Under a plastic cover on a motor's flat aluminium side, this part seals the power lead's entry to IP67 at up to about 90 °C; the cover has only two screws, 15 mm either side of the centreline, and bends if pressed hard. The datum is a point on that centreline 2.5 mm behind the screws' line, with x running rearward: the cover's underside has a channel 1.15 mm deep, 15.2 mm wide from x = -12 to 10, crossed by one 41 mm long from x = 0.4 to 10. Above these channels the cover is hollow: about 7.4 mm wide or more along the centreline, for the lead and its rubber bush, which sits on this part, and from x = 2.25 to 8.75 across, to 1.25 mm from the ends. Three 1.7 mm wires, side by side at 1.8 mm pitch, pass through an 8 × 4.2 mm slot at x = 6.2 in a wall 2.5 mm thick and mustn't chafe, and behind x = 7.7 another part lies against the wall's inside. An earth lug, 5.7 mm wide, sits on the metal at x = 5.5, from 7 to 19 mm off the centreline. Make 20,000 a year.

The weak point is the cover, so the rubber must seal with little force. I use nitrile of 40 Shore A, 1.5 mm thick, which the channel squeezes to 1.15 mm, or 23%.

The outline is a strip 14 mm wide with a cross-piece of 9 × 41 mm, narrower than the channel so that the rubber can bulge, outward into the gap and inward under the cover's hollow. A 14 × 6 mm window on each side leaves a rim 1.5 mm wide. It bulges both ways and so presses less on the cover. One window also lets the earth lug sit on bare metal.

A sleeve moulded on the underside lines the wire slot with a 0.9 mm wall. Its 6.2 × 2.4 mm opening takes the three wires. It is 3.6 mm long and stands past the slot's sharp inner edge. From x = 7.3 rearward it stops at 2.45 mm, inside the wall's thickness, to clear the part behind. This sleeve is why the gasket is moulded and not cut from sheet.

CAD program (CadQuery, mm):

```python
"""Cover gasket. Under the lead cover, with a sleeve that guards the wires in the wall's slot. A window on each side gives the rim room to bulge, and one takes the earth lug"""

import cadquery as cq

FRONT_L = 19.5
BODY_L = 68.5
BODY_Z = FRONT_L
REAR_Z = BODY_Z + BODY_L
SPIGOT_L = 3.8
LEAD_IN = 0.4
GASKET_T = 1.5
COVER_Z, COVER_ENDS = 76.5, (-12, 10)  # its datum, and its ends from there
COVER_GASKET_W = 14
BOX_FROM = 1
WING_SPAN = 41
WIRE_Z, WIRE_SLOT, SLEEVE_WALL, SLEEVE_L, SLEEVE_STEP = 82.7, (8, 4.2), 0.9, 3.6, 2.45
EARTH_Y = 16
EARTH_WINDOW = (14, 6)
WING_X = (BOX_FROM + COVER_ENDS[1]) / 2

wings = (
    cq.Workplane("XY")
    .box(COVER_ENDS[1] - BOX_FROM, WING_SPAN, GASKET_T, centered=(True, True, False))
    .edges("|Z")
    .fillet(3)
    .translate((WING_X, 0, 0))
)
windows = (
    cq.Workplane("XY")
    .pushPoints([(WING_X, side * (EARTH_Y - (EARTH_WINDOW[0] - EARTH_WINDOW[1]) / 2)) for side in (-1, 1)])
    .slot2D(*EARTH_WINDOW, angle=90)
    .extrude(GASKET_T)
)

way = (WIRE_Z - COVER_Z, 0)
sleeve = cq.Workplane("XY").center(*way).slot2D(*WIRE_SLOT, angle=90).extrude(-SLEEVE_L)
bore = (
    cq.Workplane("XY")
    .center(*way)
    .slot2D(*(size - 2 * SLEEVE_WALL for size in WIRE_SLOT), angle=90)
    .extrude(SLEEVE_L, both=True)
)
# Behind x = 7.3 the sleeve stops inside the wall, clear of the part there
step = (
    cq.Workplane("XY")
    .box(SPIGOT_L, COVER_GASKET_W, SLEEVE_L, centered=(False, True, False))
    .translate((REAR_Z - SPIGOT_L - LEAD_IN - COVER_Z, 0, -SLEEVE_STEP - SLEEVE_L))
)

gasket = (
    cq.Workplane("XY")
    .box(WING_X - COVER_ENDS[0], COVER_GASKET_W, GASKET_T, centered=(False, True, False))
    .edges("|Z")
    .fillet(1.5)
    .translate((COVER_ENDS[0], 0, 0))
    .union(wings)
    .cut(windows)
    .union(sleeve)
    .cut(bore)
    .cut(step)
)

result = gasket
```
